- Hinge for one folding propeller blade; a drone has eight, so 400,000 a year.
- Datum: the flat top of the motor's bell, z = 0; the pin's axis stands 7.6 mm from the rotor's.
- Hub, glass-filled nylon: z 1.4 to 4.0, bore 2.03 mm with a lead-in from below. The pin stays fixed in it.
- Blade: root 2.8 mm thick between z 4.0 and 7.0, bore 2.1 mm. It swings freely through ±97°.
- Cap, glass-filled nylon: z 7.0 to 9.6, bore 2.05 mm. It is put on last, over the pin's end.
- Between hub and bell 1.4 mm is free.
- Load: the blade pulls outward with 68 N at 10,000 rpm.
- The pin must not work loose in flight. Outdoor use, dry.

At 400,000 a year the pin should come from wire without cutting, so it is cold headed in low-carbon steel. Nickel plating keeps rust out of the blade's bore.

The 2 mm shank is held on both sides of the blade, so 68 N gives 68 / (2 × 3.14 mm²) = 11 MPa of shear. Bending, with the supports taken at the middle of hub and cap, adds 34 N × 2.1 mm / 0.785 mm³ = 91 MPa, which this steel carries.

A knurl with a mean diameter of 2.05 mm grips the hub's 2.03 mm bore. It ends at z 3.6, below the blade, which therefore turns on smooth steel.

The press fit alone is not trusted. A head 3.6 mm wide and 1.1 mm thick stops against the hub's underside. It leaves 0.3 mm to the bell, so once the propeller is mounted the pin cannot drop out. The upper end is chamfered to find the cap's bore and stops 0.2 mm below the cap's top.

The part in FreeCAD (millimetres):

```python
"""Blade pin. Pressed into the hub from below, up to its head, which the bell then traps; the cap carries its other end."""

import FreeCAD as App
import Part
from FreeCAD import Vector

BLADE_PIN_D = 2
Z_HUB_EAR = 1.4
Z_HUB_TOP = 4
Z_CAP_TOP = 9.6
BLADE_PIN_HEAD, BLADE_PIN_KNURL = (3.6, 1.1), 2.05  # the knurl by its mean diameter


def turn(*steps):
    """A round feature through steps (diameter, z), revolved about the Z axis."""
    profile = [(0, steps[0][1]), *((d / 2, z) for d, z in steps), (0, steps[-1][1])]
    points = [Vector(x, 0, z) for x, z in profile]
    face = Part.Face(Part.makePolygon(points + points[:1]))
    return face.revolve(Vector(0, 0, 0), Vector(0, 0, 1), 360)


BLADE_PIN_SHANK = [(BLADE_PIN_HEAD[0], Z_HUB_EAR - BLADE_PIN_HEAD[1]), (BLADE_PIN_HEAD[0], Z_HUB_EAR), (BLADE_PIN_KNURL, Z_HUB_EAR), (BLADE_PIN_KNURL, Z_HUB_TOP - 0.4),
                   (BLADE_PIN_D, Z_HUB_TOP - 0.2), (BLADE_PIN_D, Z_CAP_TOP - 0.5), (BLADE_PIN_D - 0.6, Z_CAP_TOP - 0.2)]

result = turn(*BLADE_PIN_SHANK)
Part.show(result)
```
